Design the arm that ties a fork's rocker to the chassis of a 1,000 kg pallet truck. Datum: the rocker tube's axis, x forward, z up, forks lowered.

- The rocker tube, 40 mm outside, lies on the datum axis. The arm must turn with it.
- A second 40 mm tube, the chassis pivot's, lies parallel at x 140, z 58.
- The fork's top has its underside at z 22 as far as x 37. From x 37 to 52 the heel plate is open up to z 34.
- As the forks rise, the arm's far end swings down through 45° relative to the fork.
- Sideways there are 21 mm between fork and chassis parts. From x 62 to 68 the arm passes a slot in the body's rear wall, which is 19 mm wide and has its floor at z -19.
- The arm carries up to 750 N m about the rocker tube, always in one direction, with its upper edge in tension.
- It must last 250,000 full-load lifts.
- 400 are needed a year.

The fork's top is only 2 mm above the rocker tube, so a closed ring round the tube has no room. The arm grips the tube over about 265° with a collar of 30 mm radius. The gap faces up when the forks are down, and still does after 45° of swing.

From there the arm dips under the fork's top, with its upper edge at z 20, then climbs to the second tube. At this neck it is 43 mm deep and 15 mm thick. About 560 N m remain there, which gives 120 MPa. S355 suits that.

Fatigue at the tube is the harder problem. The seat is bevelled 7 mm from both faces, leaving a 1 mm land, so the weld goes right through instead of sitting as two fillets over a crack. The upper horn ends just ahead of the tube's crown. The weld runs on past it and is ground flush, because a notch there would lie in tension.

The outline is laser-cut, then the bevels are machined.

The part in FreeCAD (millimetres):

```python
"""Rocker arm."""

import math

import FreeCAD as App
import Part
from FreeCAD import Vector

LINK = (140, 58)  # from the rocker tube's axis to the chassis pivot's; the forks rise twice its height
TUBE = (40, 9)
WELD_GAP = 0.2
ARM_T = 15
COLLAR, WELD_BEVEL = 30, 7  # radius of the arm round the rocker's tube; its seat is bevelled on both faces, to be welded through
ARM_HORN = 7


def belt(*pulleys):
    """The face inside a belt laid anticlockwise round pulleys (x, y, radius); a negative radius is a hollow, 0 a corner."""
    runs, edges = [], []
    for (x0, y0, r0), (x1, y1, r1) in zip(pulleys, pulleys[1:] + pulleys[:1]):
        way = math.atan2(y1 - y0, x1 - x0) - math.asin((r1 - r0) / math.hypot(x1 - x0, y1 - y0))
        out = Vector(math.sin(way), -math.cos(way), 0)
        runs.append((way, Vector(x0, y0, 0) + out * r0, Vector(x1, y1, 0) + out * r1))
    for k, (way, start, end) in enumerate(runs):
        x, y, r = pulleys[k]
        if r:
            last_way, _, last_end = runs[k - 1]
            if r > 0:
                turn = (way - last_way) % (2 * math.pi)
            else:
                turn = -((last_way - way) % (2 * math.pi))
            middle = last_way + turn / 2
            through = Vector(x + r * math.sin(middle), y - r * math.cos(middle), 0)
            edges.append(Part.Arc(last_end, through, start).toShape())
        edges.append(Part.LineSegment(start, end).toShape())
    return Part.Face(Part.Wire(edges))


SEAT = (TUBE[0] + WELD_GAP) / 2


def round_the_tube(horn, *pulleys):
    """A plate that grips over two thirds of the rocker's tube; the gap between its horns swings under the fork's top."""
    return belt((0, 0, 0), (-23, 6, 0), (-31, -2, 0), (0, 0, COLLAR), *pulleys, (horn, TUBE[0] / 2, 0))


def bevelled_seat():
    """The room for the rocker's tube and for the weld on both faces."""
    profile = Part.makePolygon([
        Vector(0, 0, 0),
        Vector(SEAT + WELD_BEVEL, 0, 0),
        Vector(SEAT, 0, WELD_BEVEL),
        Vector(SEAT, 0, ARM_T - WELD_BEVEL),
        Vector(SEAT + WELD_BEVEL, 0, ARM_T),  # filled with weld
        Vector(0, 0, ARM_T),
        Vector(0, 0, 0),
    ])
    seat = Part.Face(profile).revolve(Vector(0, 0, 0), Vector(0, 0, 1), 360)
    return seat.rotated(Vector(0, 0, 0), Vector(0, 0, 1), 120)  # the seam lies in the gap between the horns


def make_rocker_arm():
    """Drawn flat: x is forward, y is the brief's z, and the thickness runs along z. A K weld joins it to the tube, with a 5 fillet on the side where the tube runs on. Its upper edge is in tension: the weld runs on past the horn to the tube's crown, and is ground flush there."""
    outline = round_the_tube(ARM_HORN, (45, 18, 38), (*LINK, 28), (36, 50, -30))  # it dips under the fork's top
    arm = outline.extrude(Vector(0, 0, ARM_T))
    arm = arm.cut(Part.makeCylinder(SEAT, ARM_T, Vector(*LINK, 0)))
    return arm.cut(bevelled_seat())


result = make_rocker_arm()
Part.show(result)
```
